Guards the rotating hydraulic cylinder behind a grinder's work spindle: the roof, operator's side and far end of a box.

- Datum: spindle axis, at the flat upright face that the box is screwed to; y away from the operator, z up.
- Threads M5 in that face at z 109, y −80, 0 and 80, and at y −106, z −68 and 39.
- The cylinder is 112 mm across, turns at up to 800 rpm and ends 187 mm from the face.
- A second sheet closes the bottom and back: its floor's underside at z −120, its rear wall's outer face at y 95, up to z 68; both end 336.5 mm from the face. The two sheets are joined for good before painting.
- Hands lean on it; oil mist inside, coolant splash outside.
- It comes off for service once its screws and the hoses through the second sheet are undone.
- 20 a year.

A deep box closed on five sides is awkward to fold from one blank with its flanges, so the floor and back come as a second sheet. This one is laser-cut from 1.5 mm DC01 and folded. It is powder coated after the floor has been welded in, so the seams are coated too.

It is 190 mm wide, 218 mm high and 338 mm long. The front wall stays 37 mm from the rotating cylinder and the roof 40 mm, so a hand leaning on the sheet can't press it in that far. A strip of the rear wall hangs from the roof down to z 68, where it meets the second sheet in a straight seam.

At the open end, 20 mm flanges turn outward from the roof and the front wall. They carry five 5.5 mm holes, so every screw is reached from outside. Edges are broken by 0.2 mm before coating.

The part in CadQuery (millimetres):

```python
"""Cylinder cover."""

import cadquery as cq

CLEARANCE = {3: 3.4, 4: 4.5, 5: 5.5, 6: 6.6, 8: 9, 10: 11, 12: 13.5}
SHEET = 1.5  # covers and guards
SHEET_BREAK = 0.2

BOX_L, BOX_HALF, BOX_Z, BOX_FLANGE = 338, 95, (-120, 98), 20  # cover of the rotary cylinder
BOX_SEAM = 68
BOX_SCREWS = [(y, BOX_Z[1] + 11) for y in (-80, 0, 80)] + [(-BOX_HALF - 11, z) for z in (-68, 39)]


def deburr(body, size, longer=SHEET):
    """Breaks a sheet's cut edges that are longer than this, on both its faces."""
    solid = body.val()

    def sharp(edge):
        if round(edge.Length(), 2) <= longer or edge.IsClosed():
            return False
        middle = edge.positionAt(0.5)
        sides = [face.normalAt(middle) for face in edge.ancestors(solid, "Face").Faces()]
        return sides[0].dot(sides[-1]) < 0.5

    return body.edges().filter(sharp).chamfer(size)


(low, top), bend = BOX_Z, 2 * SHEET

# top and sides
sides = (
    cq.Workplane("YZ", origin=(bend - BOX_L, 0, 0))
    .moveTo(BOX_HALF, BOX_SEAM)
    .vLineTo(top - bend)
    .tangentArcPoint((-bend, bend))
    .hLineTo(bend - BOX_HALF)
    .tangentArcPoint((-bend, -bend))
    .vLineTo(low)
    .hLine(SHEET)
    .vLineTo(top - bend)
    .tangentArcPoint((SHEET, SHEET))
    .hLineTo(BOX_HALF - bend)
    .tangentArcPoint((SHEET, -SHEET))
    .vLineTo(BOX_SEAM)
    .close()
    .extrude(BOX_L - 2 * bend - SHEET)
)

# top flange, top and end wall
end = (
    cq.Workplane("XZ", origin=(0, BOX_HALF - bend, 0))
    .moveTo(-SHEET, top + BOX_FLANGE)
    .vLineTo(top + SHEET)
    .tangentArcPoint((-SHEET, -SHEET))
    .hLineTo(bend - BOX_L)
    .tangentArcPoint((-bend, -bend))
    .vLineTo(low)
    .hLine(SHEET)
    .vLineTo(top - bend)
    .tangentArcPoint((SHEET, SHEET))
    .hLineTo(-bend)
    .tangentArcPoint((bend, bend))
    .vLineTo(top + BOX_FLANGE)
    .close()
    .extrude(2 * (BOX_HALF - bend))
)

# long side and its flange
flange = (
    cq.Workplane("XY", origin=(0, 0, low + 8))
    .moveTo(-BOX_L, -BOX_HALF)
    .hLineTo(-bend)
    .tangentArcPoint((SHEET, -SHEET))
    .vLineTo(-BOX_HALF - BOX_FLANGE)
    .hLine(SHEET)
    .vLineTo(-BOX_HALF - SHEET)
    .tangentArcPoint((-bend, bend))
    .hLineTo(-BOX_L)
    .close()
    .extrude(top - bend - SHEET - (low + 8))
)

screw_holes = (
    cq.Workplane("YZ", origin=(-SHEET, 0, 0))
    .pushPoints(BOX_SCREWS)
    .circle(CLEARANCE[5] / 2)
    .extrude(SHEET)
)

cover = sides.union(end).union(flange).cut(screw_holes)

result = deburr(cover, SHEET_BREAK)
```
